A robot's arm rides up and down this upright, which stands 672 mm tall between a turntable and a bridge. Datum, in mm: middle of the guide rail's seat, at the foot; x out of the seat, y sideways, z up.

- Rail: 15 wide, z 12 to 666, M4 screws every 60 from z = 54. The arm loads it with 30 N and a tipping moment of 6 N m.
- Belt: 9 wide, middle at y = 28.5, on pulleys with 23 flanges at x = -3, z = 19 and 656. The upper one shifts by 2 either way.
- Motor: four M3 screws, 27 × 27 about the lower pulley, on a side face at y = 41.
- Counterweight: 39 × 92 × 78, centred at x = -27.8, y = -10.5, guided over 575 of travel.
- A cable hangs beside the rail and must not touch it.
- M5 screws enter both ends at (21, -56.5), (21, 35.5), (-54.5, -34), (-54.5, 17).
- Side face at y = 41: two M4 screws for the upper pulley's plate at x = -13 and 7, z = 632; two M4 for its jack block at the same x, z = 613; four M3 for a panel at x = 19.5, every 168 from z = 84.
- Side face at y = -62: four M3 screws for the controller at x = -23.5 and 20.5, z = 75 and 195; two M3 for the cable's anchor at x = -8 and 21, z = 348. The cable enters between these two, plug first.
- Front, at x = 26.5: six M3 screws for a panel at y = -48, every 126 from z = 21.5.
- Back, at x = -54: five M3 screws for a light board at y = -8.5, every 110 from z = 100.
- The counterweight's belt clamp has two screws at y = 20.3, 12 apart, turned from behind.

200 a year.

An open channel for the rail and a closed box for the counterweight, both 672 mm long, call for an extrusion. I use 6063, sawn, milled and powder-coated, with the rail's seat, its shoulder and all threads masked.

The box is 45.5 × 95 mm inside, which leaves the weight 1.5 mm at each side. A 3 mm wall parts box and channel. Behind the rail it thickens to 7 mm, so the M4 screws find enough thread. Side walls are 4 mm, and four solid bosses take the end screws.

An extruded face isn't true enough for a rail. The seat is extruded 0.4 mm too high and milled over its full length, together with a 3 mm shoulder that sets the rail straight.

Openings 25 mm wide let the pulleys reach through the middle wall, and the upper one is a slot for the belt's adjustment. A fin 2 mm thick and 16 mm high keeps the cable off the rail. Side and back windows give access to the cable and to the weight's belt clamp.

The model, in build123d:

```python
"""Lift column. The brief's datum, the middle of the rail's seat at the foot, lies at x = -105, y = 0, z = 0 here; the axes point the same way."""

import functools
import math
from build123d import *

PASSAGE = 77
COLUMN_H, SHEET, SLOT, LIP, SIDE, BOSS = 672, 1.5, 26, 4, 4, 11
COLUMN_X, COLUMN_Y, BOX_X, RAIL_X = (-156, -PASSAGE - SHEET), (-62, 41), (-153.5, -108), -105
FIN = (RAIL_X, -89), (-19.8, -17.8)
LAND, SHOULDER = 0.4, (3, 10)  # rail seats are extruded so much too high, and milled
COLUMN_BOLTS = [(-84, -56.5), (-84, 35.5), (-159.5, -34), (-159.5, 17)]
SHELL_AT = (-66, -8.5)
EDGE_Z = [21.5 + 126 * k for k in range(6)]
PANEL_Y = -48
REAR_SCREWS = [(-85.5, 84 + 168 * k) for k in range(4)]
CONTROLLER_AT = (-106.5, 135)
CONTROLLER_HOLES = (44, 120)
LIGHT_Z = 320
LIGHT_RIB = 3
LIGHT_HOLES = [-220 + 110 * k for k in range(5)]
RAIL_15 = dict(w=15, h=15, pitch=60, screw=4, head=7.5, sink=5.3, top=28, gap=4.3, wide=34, long=61.4, holes=(26, 26), deep=5)
LIFT_RAIL_HOLES = [54 + RAIL_15["pitch"] * k for k in range(11)]
PULLEY_X = -108
PULLEY_Z = (19, 656)
PULLEY_ROOM = (25, 26)
HEAD_HOLES = 27
IDLER_SCREWS = [(-10, -24), (10, -24)]
JACK_Z = 613
LOOP_WINDOW = (10.5, (335, 385))
LOOP_TIE = (-97.25, 348)
ANCHOR_SCREW_X = (-113, -84)
WEIGHT_WINDOW = (10, 26), (274, 303)
SLACK = 4
CUT = Mode.SUBTRACT
DOWN = (Align.CENTER, Align.CENTER, Align.MAX)
WAYS = {"+X": (0, 90, 0), "-X": (0, -90, 0), "+Y": (-90, 0, 0), "-Y": (90, 0, 0), "+Z": (0, 0, 0), "-Z": (180, 0, 0)}


def facing(way, level, points):
    """Places on a face that looks that way; points give the other two coordinates."""
    k = "XYZ".index(way[1])
    return [Location((*p[:k], level, *p[k:]), WAYS[way]) for p in points]


def grid(size, at=(0, 0)):
    return [(at[0] + i * size[0] / 2, at[1] + j * size[1] / 2) for i in (-1, 1) for j in (-1, 1)]


def about(middle, size):
    return middle - size / 2, middle + size / 2


def span(xs, ys, r=0, mode=Mode.ADD):
    """A rectangle between limits, in the open sketch."""
    with Locations((sum(xs) / 2, sum(ys) / 2)):
        size = abs(xs[1] - xs[0]), abs(ys[1] - ys[0])
        RectangleRounded(*size, r, mode=mode) if r else Rectangle(*size, mode=mode)


def pad(xs, ys, zs, r=0, mode=Mode.ADD):
    """A rectangular boss or pocket between limits, in the open part."""
    with BuildSketch(Plane.XY.offset(zs[0])) as sketch:
        span(xs, ys, r)
    extrude(sketch.sketch, zs[1] - zs[0], mode=mode)


def holes(places, d, depth, bore=None, sink=0):
    """Holes into the face at places; bore: a counterbore's diameter and depth; sink: a countersink's diameter."""
    with Locations(*places):
        Cylinder(d / 2, depth, align=DOWN, mode=CUT)
        if bore:
            Cylinder(bore[0] / 2, bore[1], align=DOWN, mode=CUT)
        if sink:
            Cone(0, sink / 2, sink / 2, align=DOWN, mode=CUT)


def near(shape, *points):
    return [min(shape.vertices(), key=lambda v: math.dist((v.X, v.Y), p)) for p in points]


PANEL_HOLES = [(PANEL_Y, z) for z in EDGE_Z]
LIGHT_X, LIGHT_SCREWS = COLUMN_X[0] - LIGHT_RIB, [(SHELL_AT[1], LIGHT_Z + z) for z in LIGHT_HOLES]
HEAD_BOLTS, IDLER_BOLTS = grid((HEAD_HOLES, HEAD_HOLES), (PULLEY_X, PULLEY_Z[0])), [(PULLEY_X + x, PULLEY_Z[1] + z) for x, z in IDLER_SCREWS]
BOX_Y, SPACERS = (COLUMN_Y[0] + SIDE, COLUMN_Y[1] - SIDE), grid(CONTROLLER_HOLES, CONTROLLER_AT)
JACK_BOLTS, ANCHOR_BOLTS = [(x, JACK_Z) for x, _ in IDLER_BOLTS], [(x, LOOP_TIE[1]) for x in ANCHOR_SCREW_X]


def column_section():
    """An open channel for rail, belt and cable loop; behind it a box for the counterweight."""
    with BuildSketch() as section:
        span(COLUMN_X, COLUMN_Y)
        fillet(section.vertices().group_by(Axis.X)[0], 8)
        span(BOX_X, BOX_Y, 3, CUT)
        span((RAIL_X, COLUMN_X[1] - LIP), BOX_Y, 2.5, CUT)
        span((RAIL_X, 0), (-SLOT, SLOT), mode=CUT)
        span((RAIL_X - 7, RAIL_X + LAND), (-7, 7))
        span((RAIL_X, RAIL_X + SHOULDER[0]), (7, SHOULDER[1]))
        span(*FIN)  # keeps the cable loop off the rail
        span((LIGHT_X, COLUMN_X[0]), about(SHELL_AT[1], 8))
        for x, y in COLUMN_BOLTS:
            span(about(x, BOSS), about(y, BOSS), 0 if x > RAIL_X else 4)
        fillet(near(section, (RAIL_X, FIN[1][0]), (COLUMN_BOLTS[0][0] - BOSS / 2, BOX_Y[0])), 2.5)  # the loop lies in these corners
    return section.sketch


@functools.cache
def column():
    with BuildPart() as bar:
        extrude(column_section(), COLUMN_H)
        holes(facing("-Z", 0, COLUMN_BOLTS) + facing("+Z", COLUMN_H, COLUMN_BOLTS), 5, 17)
        holes(facing("+X", COLUMN_X[1], PANEL_HOLES), 3, LIP)
        holes(facing("-X", LIGHT_X, LIGHT_SCREWS), 3, BOX_X[0] - LIGHT_X)
    return bar.part


with BuildPart() as lift:
    add(column())
    with BuildSketch(Plane.XZ.offset(-COLUMN_Y[1])):  # the pulleys reach through the middle wall; the upper one can rise
        with Locations((PULLEY_X, PULLEY_Z[0])):
            Circle(PULLEY_ROOM[0] / 2)
        with Locations((PULLEY_X, PULLEY_Z[1])):
            SlotCenterToCenter(SLACK, PULLEY_ROOM[0], rotation=90)
    extrude(amount=PULLEY_ROOM[1], mode=CUT)
    with BuildSketch(Plane.XZ.offset(-COLUMN_Y[0])):  # passes the cable loop and its plug
        span(about(LOOP_TIE[0], LOOP_WINDOW[0]), LOOP_WINDOW[1], 3.5)
    extrude(amount=-SIDE, mode=CUT)
    with BuildSketch(Plane.YZ.offset(BOX_X[0])):  # a key reaches the counterweight's clamp here
        span(*WEIGHT_WINDOW, 4.5)
    extrude(amount=-2 * BOSS, mode=CUT)
    pad((RAIL_X, RAIL_X + SHOULDER[0]), about(0, RAIL_15["w"]), (0, COLUMN_H), mode=CUT)  # the rail's seat and reference edge
    holes(facing("+X", RAIL_X, [(0, z) for z in LIFT_RAIL_HOLES]), 4, 7)
    holes(facing("+Y", COLUMN_Y[1], HEAD_BOLTS + REAR_SCREWS) + facing("-Y", COLUMN_Y[0], SPACERS + ANCHOR_BOLTS), 3, BOSS)
    holes(facing("+Y", COLUMN_Y[1], IDLER_BOLTS + JACK_BOLTS), 4, SIDE)

result = lift.part
```
